Eleven identical five-sided panels form most of the open cage round a 400 mm flying ball. On a panel's own axis, measured from the ball's centre, its five joints lie 167.5 mm up and 103.5 mm out, every 72°, and each runs square to the ball's radius. There it butts against the next panel on a 3 h8 x 30 mm pin, half in each, pushed in by hand; or it enters a base socket 17.5 mm deep, 5.5 mm wide and 5.3 at its floor. Midway between joints, 188.8 mm up and 55.8 out, a 24 mm long clamp with a 4.44 mm bore may grip the panel's edge. A collision puts 150 N on one corner, with propeller blades about 13 mm inside. Staff replace broken panels at the arena. The yearly need is 22,000, from two-part moulds without slides.

At 22,000 a year a mould is clear, and repeated blows call for toughened PA6-GF30. The parting follows the widest line of the members.

Each corner is a ring of 43.7 mm outside diameter and 4.7 mm section. It can flex under a blow, and it shortens the strut between corners to 41 mm between ring centre lines. Struts are 4.5 mm thick, so the clamp squeezes them by 0.06 mm, and they widen to 6.6 mm where they meet a ring. A shallow flute runs along the inner side.

The joint stubs are 5.4 mm thick, 0.1 mm tight at the base socket's floor. Their pin holes slant to the mould's draw, so they are drilled in a jig: 3.1 mm wide for 13 mm, which leaves a wall of (5.4 - 3.1) / 2 = 1.15 mm. The last 2 mm is reamed to 2.95 H7. A pin slides freely, grips only at the end and stops on the floor at half its length.

The model, in CadQuery:

```python
"""Cage panel."""

from math import acos, asin, atan, cos, degrees, radians, sin, sqrt, tan
import cadquery as cq

DRILL_POINT = 118
CAGE_R = 197
RING_R = 19.5
RING_D = 4.7
STRUT_D = 4.5
STRUT_ROOT = (7.5, 6.6)  # length and width of the blend into a ring
STUB_D = 5.4
FLUTE_R = 1.2  # the flute on the inner side of rings and struts
FLUTE_DEPTH = 0.8
STRUT_FLUTE_DEPTH = 0.3
FLUTE_END = 11
STUB_EDGE = 0.3
PIN_L = 30
PIN_GUIDE = (3.1, 13)  # diameter and depth of the blind socket in each stub, drilled for want of slanted mould slides
PIN_GRIP = (2.95, PIN_L / 2)  # the short land at its floor is reamed H7, and grips a pin of h8
PIN_LEAD_IN = 0.3
HALF_EDGE = degrees(asin(2 / sqrt(58 + 18 * sqrt(5))))
CORNER_TILT = degrees(asin(sin(radians(HALF_EDGE)) / sin(radians(36))))
STRUT_TILT = degrees(acos(cos(radians(CORNER_TILT)) / cos(radians(HALF_EDGE))))
PANEL_TILT = degrees(atan(2))
JOINT_TILT = PANEL_TILT / 2
CHORD_R = CAGE_R * cos(radians(HALF_EDGE)) + RING_R * sin(radians(HALF_EDGE))
STUB_L = CAGE_R * sin(radians(HALF_EDGE)) - RING_R * cos(radians(HALF_EDGE))
UPPER_AZ = [72 * k for k in range(5)]
LOWER_AZ = [36 + az for az in UPPER_AZ]


def place(az, tilt, r):
    """A location on the cage, with z pointing outward and x down the meridian."""
    return (cq.Location((0, 0, 0), (0, 0, 1), az)
            * cq.Location((0, 0, 0), (0, 1, 0), tilt)
            * cq.Location((0, 0, r)))


RING_PLACES = [place(az, CORNER_TILT, CAGE_R) for az in UPPER_AZ]
STUB_PLACES = [place(az, JOINT_TILT, CHORD_R) for az in UPPER_AZ]
STRUT_PLACES = [place(az, STRUT_TILT, CHORD_R) for az in LOWER_AZ]


def copies(part, places):
    """The part repeated at each of the places."""
    return cq.Workplane(obj=cq.Compound.makeCompound([part.val().moved(p) for p in places]))


def point_length(d):
    return d / 2 / tan(radians(DRILL_POINT / 2))


def spun(outline):
    """A solid of revolution about z from its (radius, z) corners."""
    return cq.Workplane("XZ").polyline(outline).close().revolve(360, (0, 0, 0), (0, 1, 0))


def capsule(d, length):
    """A rod along x with ball ends, whose centres lie length apart."""
    r, end = d / 2, length / 2
    mid = r * sqrt(0.5)
    return (
        cq.Workplane("XY")
        .moveTo(-end - r, 0)
        .threePointArc((-end - mid, mid), (-end, r))
        .lineTo(end, r)
        .threePointArc((end + mid, mid), (end + r, 0))
        .close()
        .revolve(360, (0, 0, 0), (1, 0, 0))
    )


def ring(d):
    """A ring of round section about z."""
    return cq.Workplane("XZ").moveTo(-RING_R, 0).circle(d / 2).revolve(360, (0, 0, 0), (0, 1, 0))


def panel_body():
    stub = (
        cq.Workplane("XZ")
        .moveTo(0, 0)
        .lineTo(0, STUB_D / 2 - STUB_EDGE)
        .lineTo(-STUB_EDGE, STUB_D / 2)
        .lineTo(-STUB_L, STUB_D / 2)
        .tangentArcPoint((-STUB_L - STUB_D / 2, 0), relative=False)
        .close()
        .revolve(360, (0, 0, 0), (1, 0, 0))
    )
    blend, width = STRUT_ROOT
    root = (
        cq.Workplane("XZ")
        .workplane(offset=STUB_L - blend)
        .circle(STRUT_D / 2)
        .workplane(offset=blend)
        .ellipse(width / 2, STRUT_D / 2 - 0.1)
        .loft()
    )
    strut = (
        cq.Workplane("XZ")
        .cylinder(2 * (STUB_L - blend), STRUT_D / 2)
        .union(root)
        .union(root.mirror("XZ"))
    )
    ring_flute = ring(2 * FLUTE_R).translate((0, 0, FLUTE_DEPTH - FLUTE_R - RING_D / 2))
    strut_flute = (
        capsule(2 * FLUTE_R, 2 * (STUB_L - FLUTE_END))
        .rotate((0, 0, 0), (0, 0, 1), 90)
        .translate((0, 0, STRUT_FLUTE_DEPTH - FLUTE_R - STRUT_D / 2))
    )
    return (
        copies(ring(RING_D), RING_PLACES)
        .union(copies(strut, STRUT_PLACES))
        .cut(copies(ring_flute, RING_PLACES))
        .cut(copies(strut_flute, STRUT_PLACES))
        .union(copies(stub, STUB_PLACES))
    )


def pin_socket():
    """From a stub's end at z = 0 inward: lead-in, guide, gripping land, and the floor that stops the pin."""
    (guide, guide_l), (grip, grip_l) = PIN_GUIDE, PIN_GRIP
    return spun([(0, 0), (guide / 2 + PIN_LEAD_IN, 0), (guide / 2, PIN_LEAD_IN), (guide / 2, guide_l), (grip / 2, guide_l + point_length(guide - grip)),
                 (grip / 2, grip_l), (0, grip_l + point_length(grip))])


body, socket = panel_body(), pin_socket()
result = body.cut(copies(socket.rotate((0, 0, 0), (0, 1, 0), -90), STUB_PLACES))
```
